In the universal joint of a robot's ankle or waist, this part is the axle across the fork. The fork is 87 mm wide outside, with a drawn-cup needle bearing for 16 mm, 12 mm wide and without an inner ring, flush in each ear; between the ears a steel block, 59.9 mm long with a 16 mm bore, must turn with the axle without any play, and has M4 threads square to it, 18 mm to each side of the middle. A second pin of 10 mm crosses through the middle, parallel to those threads, and a 4 mm angle sensor shaft is bonded into one end. Up to 10 kN acts across the joint; six a year.

The needles run on the axle itself, so it needs a hard, ground surface. I turn it from 100Cr6 with stock left on, mill its flats, then harden and grind it.

Without an inner ring the needles need an axle of 16 h5, 15.992 to 16.000 mm, so I grind it to that; the model has the middle, 15.996 mm. At 15.98 mm it would slide into the block more freely, but be 0.012 mm below the lower limit, which adds play in the fork and leaves the load to fewer needles. I ask the block's designer to have its bore reamed to H7, 16.000 to 16.018 mm, so that the axle still goes in by hand. Two flats, 8 mm wide and about 0.5 mm deep, lie under the M4 threads, so that set screws can take out the play and hold its angle. The sensor then reads the block's true position. A 10.2 mm cross hole lets the second pin through without touching.

Length is 87 mm, level with the fork on both sides, so both needle rows are covered. Half the load, 5 kN, acts 7.5 mm outside the block and bends the pin with 93 MPa. One end has a 4 mm hole, 13 mm deep, for the sensor shaft, and both ends are chamfered 0.4 mm to enter the needles.

The model, in build123d:

```python
"""Pitch pin."""

from build123d import *

LEAD_IN = 0.4  # chamfer of seats, spigots and pins
NEEDLE_FIT = 0.004  # under size: the middle of 16 h5, for the needles
FLAT = 0.5
BEAM_W = 87
PITCH_PIN = 16
ROLL_PIN = 10
PIN_SET_X, PIN_FLAT_W = 18, 8  # two set screws on flats keep the pitch pin, and its potentiometer, free of play
POT_SHAFT = 4
POT_SEAT = 13
DOWN = (Align.CENTER, Align.CENTER, Align.MAX)
Y = Vector(0, 1, 0)
Z = Vector(0, 0, 1)
SIDES = (-1, 1)


def block(x, y, z, mode=Mode.ADD):
    """A box between two values on each axis; one value is a width about the middle."""
    spans = [sorted(v) if isinstance(v, tuple) else (-v / 2, v / 2) for v in (x, y, z)]
    with Locations(tuple((a + b) / 2 for a, b in spans)):
        Box(*(b - a for a, b in spans), mode=mode)


def drill(points, out, d, depth, lead=0):
    """Holes at points on a face that looks toward out."""
    with Locations(*[Plane(p, z_dir=out).location for p in points]):
        Cylinder(d / 2, depth, align=DOWN, mode=Mode.SUBTRACT)
        if lead:
            Cone(d / 2, d / 2 + lead, lead, align=DOWN, mode=Mode.SUBTRACT)


def turned(*profile):
    """A body of revolution about z, from (diameter, z) corners."""
    revolve(Face(Wire.make_polygon([(d / 2, 0, z) for d, z in profile])), Axis.Z)


def cross_pin(d, length):
    turned((0, -length / 2), (d - 2 * LEAD_IN, -length / 2), (d, LEAD_IN - length / 2), (d, length / 2 - LEAD_IN), (d - 2 * LEAD_IN, length / 2), (0, length / 2))
    drill([(0, 0, length / 2)], Z, POT_SHAFT, POT_SEAT)


with BuildPart() as pin:
    cross_pin(PITCH_PIN - NEEDLE_FIT, BEAM_W)
    drill([(0, PITCH_PIN, 0)], Y, ROLL_PIN + 0.2, 2 * PITCH_PIN)  # the roll pin passes here
    for s in SIDES:
        block(PITCH_PIN, (PITCH_PIN / 2 - FLAT, PITCH_PIN), (s * PIN_SET_X - PIN_FLAT_W / 2, s * PIN_SET_X + PIN_FLAT_W / 2), Mode.SUBTRACT)

result = pin.part
```
